This part clamps the root of a drone's arm from inside the cage. The datum is the outer face of a metal post, at mid-height. The post is 4 mm wide and runs 5.7 mm inward along its inner flank. The arm, also 4 mm thick, butts against the datum face, and its root has a window 18.4 mm high reaching about 12 mm out, through which a key must pass to the camera's screws. Three M3 screws come through the arm at 6.2 mm out (11.8 mm above and below) and 14.5 mm out (mid-height), and their ends stand 3 mm past it. There are no nuts. The cover plates leave 30 mm of height. Thrust of 14 N, 69 mm out, puts up to about 38 N on a screw. Production is 4,000 a year.

The screws need a thread here, since there are no nuts. Aluminium 7075-T6, 3 mm thick, gives about five full turns of M3 and ends level with the screw tips. Plate of that thickness needs no facing, so drilling, tapping, profiling and chamfering are done in one set-up before anodising.

The outline is 30 mm high at the screw pair and tapers to 4.6 mm at the nose, just past the single screw. It takes in all three holes without spare metal. The back edge runs 3 mm past the datum onto the post's flank, so the cheek bears on the post as well as on the arm.

A window matching the arm's lets the key through and saves mass. The exposed face has a 0.6 mm chamfer outside and 0.4 mm round the window.

CAD program (build123d, mm):

```python
"""Inner cheek, with its chamfered face up.

x runs outward along the arm; the post's outer face, the brief's datum, lies at x = 26.5 (FORK_END).
y = 0 is mid-height, and z = 0 is the face that bears on the arm and the post.
"""

from build123d import *

CAGE_H = 30
M3 = 3
FORK_END = 26.5  # both heels of the fork seat on the post here: they square the arm and share its sideways moment
ROOT_SHOULDER = 34.7
ROOT_NOSE = 44.2
ROOT_NOSE_H = 4.6
ROOT_SLOPE = (CAGE_H - ROOT_NOSE_H) / 2 / (ROOT_NOSE - ROOT_SHOULDER)
WINDOW_H = 18.4
WINDOW_TIP = 38.8
WINDOW_SHOULDER = WINDOW_TIP - WINDOW_H / 2 / ROOT_SLOPE
WINDOW_R = 1.8
ROOT_PAIR, ROOT_PAIR_PITCH, ROOT_SINGLE = 32.7, 23.6, 41
ROOT_HOLES = [(ROOT_PAIR, ROOT_PAIR_PITCH / 2), (ROOT_SINGLE, 0), (ROOT_PAIR, -ROOT_PAIR_PITCH / 2)]
CHEEK_T = 3
CHEEK_BACK = 23.5  # the inner cheek bears on the post, which is as wide as the arm is thick
CHEEK_CHAMFER = 0.6
WINDOW_CHAMFER = 0.4
THREAD_MOUTH = 3.4


def both_ends(half):
    """An upper half, and its mirror image on the way back."""
    return half + [(x, -y, r) for x, y, r in reversed(half) if y]


def rounded_polygon(corners):
    """A sketch through corners (x, y, radius)."""
    points = [c[:2] for c in corners]
    area = sum(a[0] * b[1] - b[0] * a[1] for a, b in zip(points, points[1:] + points[:1]))
    with BuildSketch() as shape:
        Polygon(*(points if area > 0 else points[::-1]), align=None)
        for x, y, radius in corners:
            if radius:
                fillet(shape.vertices().sort_by_distance((x, y, 0))[0], radius)
    return shape.sketch


def root_outline(back):
    return rounded_polygon(both_ends([(back, CAGE_H / 2, 0), (ROOT_SHOULDER, CAGE_H / 2, 0), (ROOT_NOSE, ROOT_NOSE_H / 2, 0)]))


def root_window():
    return rounded_polygon(both_ends([(FORK_END, WINDOW_H / 2, WINDOW_R), (WINDOW_SHOULDER, WINDOW_H / 2, WINDOW_R), (WINDOW_TIP, 0, WINDOW_R)]))


with BuildPart() as cheek:
    extrude(root_outline(CHEEK_BACK), amount=CHEEK_T)
    chamfer(cheek.faces().sort_by(Axis.Z)[-1].edges(), CHEEK_CHAMFER)
    extrude(root_window(), amount=CHEEK_T, mode=Mode.SUBTRACT)
    chamfer(cheek.faces().sort_by(Axis.Z)[-1].inner_wires()[0].edges(), WINDOW_CHAMFER)
    with Locations(*[(x, y, CHEEK_T) for x, y in ROOT_HOLES]):
        CounterSinkHole(M3 / 2, THREAD_MOUTH / 2, counter_sink_angle=90)

result = cheek.part
```
